A robot's lower arm has two sides. This is the left one, which carries the cable-side hubs and the harness.

Datum: shoulder axis, z toward the elbow axis at z = 270, x to the right, y to the rear.

- Turning housings end at x = -56.
- Shoulder hub: 80 mm journal, 98 mm flange, four M4 on an 89 mm circle. Elbow hub: 40 mm journal, 57 mm flange, four M4 on a 49 mm circle. Both flanges seat at x = -66.
- Bridge from the other side: end face at x = -60, 83 x 58 mm, centred on z = 117. Four M5 threads at 66 x 30 mm, two 6 mm pins at y = ±33. Motor leads leave through its middle.
- A 10 mm stop pin on the elbow, 37.5 mm above its axis, reaches x = -72. It must meet 12 mm dampers at +73° and -93°.
- Thirteen lines, tied at z = 88. Two leave through the bridge, and eleven go on to a tie at z = 215.
- Cover: rim at x = -82, M4 at y = ±61, z = 40 and y = ±41, z = 235.
- Zero marks: with both axes at zero, each turning housing has a 2 mm groove at y = 0 in its end, at the top of the shoulder's and the bottom of the elbow's. This part needs a groove in line with each.
- Load: 400 N along y at the elbow end.
- 80 a year.

Everything mounts from one side or the other, so the part can be an open tray that draws from the sand without a core. It is A356, milled in two set-ups.

The inner face lies at x = -58, 2 mm clear of the turning housings. The floor is 9.5 mm thick as cast and 8 mm under the hubs. A 5 mm rim stiffens it and carries the cover.

At the bridge, 400 N on a 153 mm lever gives 61 N·m. With a 44 mm square opening for the motor's leads and a 6 mm floor, the stress stays below 5 MPa.

The stop pin runs in a curved groove 15 mm deep, which leaves 1 mm beyond its end. The floor is too thin for that, so a pad brings the metal out to x = -78 and leaves 5 mm behind the groove.

Both pin holes are round. The play in a slot would let the support turn a little and put its hubs out of line. The price is that some pairs may need fitting.

CAD program (build123d, mm):

```python
"""Arm support."""

import math
from collections import namedtuple
from functools import cache
from build123d import *

X, Y, Z = Vector(1, 0, 0), Vector(0, 1, 0), Vector(0, 0, 1)


def ring(pcd, count, start=0):
    """Spots on a bolt circle."""
    turns = [math.radians(start + 360 * k / count) for k in range(count)]
    return [(pcd / 2 * math.cos(a), pcd / 2 * math.sin(a)) for a in turns]


def corners(a, b):
    """The four corners of an a x b rectangle."""
    return [(u * a / 2, v * b / 2) for u in (-1, 1) for v in (-1, 1)]


def moved(spots, u, v):
    return [(a + u, b + v) for a, b in spots]


def on_x(x, spots=((0, 0),)):
    return [Vector(x, u, v) for u, v in spots]


PITCH = {3: 0.5, 4: 0.7, 5: 0.8, 6: 1, 8: 1.25, 10: 1.5, 12: 1, 16: 1.5, 25: 1.5}  # M12, M16 and M25 are fine threads
CLEAR = {3: 3.4, 4: 4.5, 5: 5.5, 6: 6.6, 8: 9, 10: 11}
DRILL_POINT, RUN_OUT, LEAD = 140, 2.5, 0.5  # RUN_OUT: pitches drilled past a blind thread
BOND = 0.03  # play of a seat that is filled with retaining compound
DRAFT = 1.2
SHOULDER = 290
LOWER_ARM = 270
ELBOW_RISE = 70
FOREARM = 302
AXIS_RANGES = [(-165, 165), (-110, 110), (-90, 70), (-160, 160), (-120, 120), (-400, 400)]
OVERRUN = 3  # degrees from a software limit to its stop
MARK = (2, 1.5)  # width and depth of the two grooves that line up when an axis stands at zero
Hub = namedtuple("Hub", "bearing d outer width bore flange thick pcd screw length reach grams")
SHOULDER_HUB = Hub("6816", 80, 100, 10, 74, 98, 4, 89, 4, 10, 20, 150)
ELBOW_HUB = Hub("6808", 40, 52, 7, 34, 57, 4, 49, 4, 10, 17, 33)
Belt = namedtuple("Belt", "pitch teeth width back centres hub")
ELBOW_BELT = Belt(3, 32, 9, 1.3, 153, 2)
BASE_H = 149
TIE_SCREW = 10
ARM_TIE_Z = (88, 215)
SWING_R = 100
SWING_Z = 152
BARREL_R, BARREL_X = 59, 56
SIDE_X, RIM_X, SIDE_R, RIM_WALL = 58, 82, (72, 47), 5
PARTING_X, FLOOR_X, SPOT_X = 62, 67.5, 66  # the floor as cast and as spot-faced
BRIDGE_Z, BRIDGE, BRIDGE_R = LOWER_ARM - ELBOW_BELT.centres, (88, 63), 12
BRIDGE_END = -60
BRIDGE_SCREWS, BRIDGE_PINS = moved(corners(66, 30), 0, BRIDGE_Z), [(-33, BRIDGE_Z), (33, BRIDGE_Z)]
COVER_SCREWS = [(-61, 40), (61, 40), (-41, 235), (41, 235)]
Stop = namedtuple("Stop", "axis side radius groove depth angle")  # it runs in a groove between two dampers; side: under (-1) or over the axis
STOP_2, STOP_3 = Stop(2, -1, 60, 16, 17, 22), Stop(3, 1, 37.5, 12, 15, 0)  # angle: the degrees that a lug takes up; 0 for a pin
STOP_PIN = (10, 32)
STOP_PAD_X = 78
ELBOW_PAD = (100, 130)
ELBOW_NOSE = 133
ELBOW_R = 50
FORK_R = 42
FOREARM_ROOT = 134
FORK_X = 29
TILT = (54, 62)
TILT_FRONT = 39
FLANGE_D = 40


def facing(point, way, x_dir=None):
    """The place whose z axis points along way."""
    return Plane(Vector(point), x_dir=x_dir, z_dir=way).location


def spun(profile):
    """A solid of revolution about z through (r, z) corners."""
    return Solid.revolve(Face(Wire.make_polygon([(r, 0, z) for r, z in profile])), 360, Axis.Z)


def revolved(profile, points=((0, 0, 0),), way=Z, mode=Mode.ADD):
    with Locations(*[facing(p, way) for p in points]):
        add(spun(profile), mode=mode)


def bore(points, way, d, depth, above=0, lead=0):
    """Flat-bottomed bores in a face that looks along way, cleared to above over it."""
    mouth = [(d / 2, -lead), (d / 2 + lead, 0)] + [(d / 2 + lead, above)] * bool(above) if lead else [(d / 2, above)]
    revolved([(0, -depth), (d / 2, -depth), *mouth, (0, above)], points, way, Mode.SUBTRACT)


def drill_tip(d):
    return d / 2 / math.tan(math.radians(DRILL_POINT / 2))


def tapped(points, way, size, depth):
    """Blind threads, with the tap drill's run-out and point."""
    core = size - PITCH[size]
    floor = depth + RUN_OUT * PITCH[size]
    revolved([(0, -floor - drill_tip(core)), (core / 2, -floor), (core / 2, -depth), (size / 2, -depth), (size / 2, 0), (0, 0)], points, way, Mode.SUBTRACT)


def slab(point, way, size, radius, height, x_dir=None, taper=0, mode=Mode.ADD):
    """A rounded rectangle about the point, extruded along way; its first size lies along x_dir."""
    with BuildSketch(Plane(Vector(point), x_dir=x_dir or (Y if abs(way.X) else X), z_dir=way)) as outline:
        RectangleRounded(*size[:2], radius) if 2 * radius < min(size[:2]) else Circle(radius)
    extrude(outline.sketch, amount=height, taper=taper, mode=mode)


def pocket(point, way, size, radius, depth, above=0, x_dir=None):
    slab(Vector(point) - way * depth, way, size, radius, depth + above, x_dir, mode=Mode.SUBTRACT)


def arc_slot(point, way, toward, radius, width, angle, depth, mode=Mode.SUBTRACT):
    """A curved slot about the point, whose middle lies toward the given side."""
    with BuildSketch(Plane(Vector(point), x_dir=toward, z_dir=way)) as outline:
        with BuildLine(mode=Mode.PRIVATE) as path:
            CenterArc((0, 0), radius, -angle / 2, angle)
        SlotArc(path.wire(), width)
    extrude(outline.sketch, amount=-depth, mode=mode)


def zero_mark(start, end, way):
    """A short groove in a face that looks along way."""
    start, end = Vector(start), Vector(end)
    with BuildSketch(Plane((start + end) / 2 + way * 2, x_dir=end - start, z_dir=way)) as outline:
        SlotCenterToCenter((end - start).length, MARK[0])
    extrude(outline.sketch, amount=-MARK[1] - 2, mode=Mode.SUBTRACT)


def two_arcs(r1, r2, length):
    """The outline round two circles, the second one length further along y."""
    lean = math.asin((r1 - r2) / length)
    a, b = (r1 * math.cos(lean), r1 * math.sin(lean)), (r2 * math.cos(lean), length + r2 * math.sin(lean))
    c, d = (-b[0], b[1]), (-a[0], a[1])
    return Wire([Edge.make_three_point_arc(d, (0, -r1), a), Edge.make_line(a, b), Edge.make_three_point_arc(b, (0, length + r2), c), Edge.make_line(c, d)])


def hub_spots(h):
    return ring(h.pcd, 4, 45)


MARKS = {  # each link's zero marks by axis: the groove's ends, and the way its face looks
    "Base": {1: ((74, 0, BASE_H), (85, 0, BASE_H), Z)},
    "Swing plate": {1: ((84, 0, SWING_Z), (SWING_R + 2, 0, SWING_Z), -Z)},
    "Turret": {2: ((-BARREL_X, 0, SHOULDER + 54), (-BARREL_X, 0, SHOULDER + BARREL_R + 2), -X)},
    "Arm support": {2: ((-SIDE_X, 0, BARREL_R), (-SIDE_X, 0, BARREL_R + 10), X), 3: ((-SIDE_X, 0, LOWER_ARM - ELBOW_R), (-SIDE_X, 0, LOWER_ARM - ELBOW_R - 10), X)},
    "Elbow housing": {3: ((-BARREL_X, 0, -42), (-BARREL_X, 0, -ELBOW_R - 2), -X), 4: ((0, -ELBOW_NOSE, ELBOW_RISE + 41), (0, -ELBOW_NOSE, ELBOW_RISE + 53), -Y)},
    "Forearm": {4: ((0, -FOREARM_ROOT, 42), (0, -FOREARM_ROOT, 50), Y), 5: ((FORK_X - 2, -FOREARM, FORK_R - 2), (FORK_X + 6, -FOREARM, FORK_R - 2), Z)},
    "Tilt body": {5: ((10, 0, TILT[1] / 2), (22, 0, TILT[1] / 2), Z)},
    "Wrist nose": {6: ((0, -TILT_FRONT, -28), (0, -TILT_FRONT, -TILT[1] / 2 - 2), -Y)},
    "Tool flange": {6: ((0, -16, 0), (0, -FLANGE_D / 2 - 2, 0), Z)}}


def zero_marks(piece):
    for mark in MARKS[piece].values():
        zero_mark(*mark)


def stop_groove(stop):
    """Where a stop's groove points, its radius and width, and the angle between the middles of its two dampers."""
    low, high = AXIS_RANGES[stop.axis - 1]
    middle = math.radians((low + high) / 2) * (-1 if stop == STOP_2 else 1)  # axis 2 is stopped by a lug that stands still, axis 3 by a pin that turns
    reach = stop.angle / 2 + math.degrees((stop.groove + STOP_PIN[0] * (stop == STOP_3)) / 2 / stop.radius)
    return Vector(0, -math.sin(middle), math.cos(middle)) * stop.side, stop.radius, stop.groove + BOND, round(high - low + 2 * (OVERRUN + reach))


def arm_tie(k):
    """The lower (0) or upper (1) tie in the arm support; its screw lies under it."""
    return facing((-FLOOR_X, 0, ARM_TIE_Z[k]), -X, Y)


def tie_screws(*ties):
    return [(at * Pos(0, TIE_SCREW)).position for at in ties]


def side_plane(x):
    return Plane((x, 0, 0), x_dir=Y if x > 0 else -Y, z_dir=X if x > 0 else -X)


def side_member(side, stock, pad):
    """A tray that opens outward, with four bosses for its cover and a pad behind a stop's groove; side is 1 on the right and -1 on the left."""
    rim, way = side_plane(side * (RIM_X + stock)), X * side
    with BuildPart() as outer:
        extrude(side_plane(side * SIDE_X) * Face(two_arcs(*[r + 0.5 for r in SIDE_R], LOWER_ARM)), amount=RIM_X + stock - SIDE_X, dir=way, taper=DRAFT)
        fillet(outer.faces().sort_by(Axis((0, 0, 0), way))[0].edges(), PARTING_X - SIDE_X)
    with BuildPart() as room:
        extrude(rim * Face(two_arcs(*[r - RIM_WALL for r in SIDE_R], LOWER_ARM)), amount=RIM_X + stock - FLOOR_X, dir=-way, taper=2)
        fillet(room.faces().sort_by(Axis((0, 0, 0), way))[0].edges(), 3)
    with BuildPart() as tray:
        add(outer.part)
        add(room.part, mode=Mode.SUBTRACT)
        with BuildPart(mode=Mode.PRIVATE) as lugs:
            for y, z in COVER_SCREWS:
                slab(Vector(side * (FLOOR_X - 1), y + math.copysign(8, y), z), way, (30, 14), 6.5, RIM_X + stock - FLOOR_X + 1, taper=2)
            add(pad)
        add(lugs.part & outer.part)
    return tray.part.solid()


@cache
def arm_support_outside(stock=0):
    """The tray, whose pad leaves a way for the harness to the elbow hub."""
    with BuildPart() as pad:
        with BuildSketch(Plane((1 - FLOOR_X, 0, LOWER_ARM), x_dir=Z, z_dir=-X)) as outline:
            with Locations((ELBOW_PAD[0] / 2 + COVER_SCREWS[-1][1] - LOWER_ARM, 0)):
                Rectangle(*ELBOW_PAD)
            with Locations((-ELBOW_PAD[0] / 2, 0)):
                SlotCenterToCenter(ELBOW_PAD[0], ELBOW_HUB.flange - 3, mode=Mode.SUBTRACT)
            fillet([v for v in outline.vertices().group_by(Axis.X)[0]], 5)
        extrude(outline.sketch, amount=STOP_PAD_X - FLOOR_X + 1, taper=2)
    return side_member(-1, stock, pad.part)


@cache
def make_arm_support():
    """The cable side of the lower arm."""
    with BuildPart() as arm:
        add(arm_support_outside())
        for hub, z in ((SHOULDER_HUB, 0), (ELBOW_HUB, LOWER_ARM)):
            bore(on_x(-SPOT_X, [(0, z)]), -X, hub.flange + 2, 0, above=STOP_PAD_X - SPOT_X)
            bore(on_x(-SPOT_X, [(0, z)]), -X, hub.d, SPOT_X - SIDE_X, lead=LEAD)
            bore(on_x(-SPOT_X, moved(hub_spots(hub), 0, z)), -X, hub.screw, SPOT_X - SIDE_X)
        arc_slot((-SIDE_X, 0, LOWER_ARM), X, *stop_groove(STOP_3), STOP_3.depth)
        pocket((BRIDGE_END, 0, BRIDGE_Z), X, (BRIDGE[0], BRIDGE[1]), BRIDGE_R - 2, 0, above=3)
        pocket((-SPOT_X, 0, BRIDGE_Z), -X, (BRIDGE[0] - 4, BRIDGE[1] - 13), 8, 0, above=4)
        pocket((-SPOT_X, 0, BRIDGE_Z), -X, (44, 44), 8, SPOT_X + BRIDGE_END)
        bore(on_x(-SPOT_X, BRIDGE_SCREWS), -X, CLEAR[5], SPOT_X + BRIDGE_END)
        bore(on_x(-SPOT_X, BRIDGE_PINS), -X, 6, SPOT_X + BRIDGE_END)
        tapped(on_x(-RIM_X, COVER_SCREWS), -X, 4, 11)
        tapped(tie_screws(arm_tie(0), arm_tie(1)), -X, 3, 6)
        zero_marks("Arm support")
    return arm.part


result = make_arm_support()
```
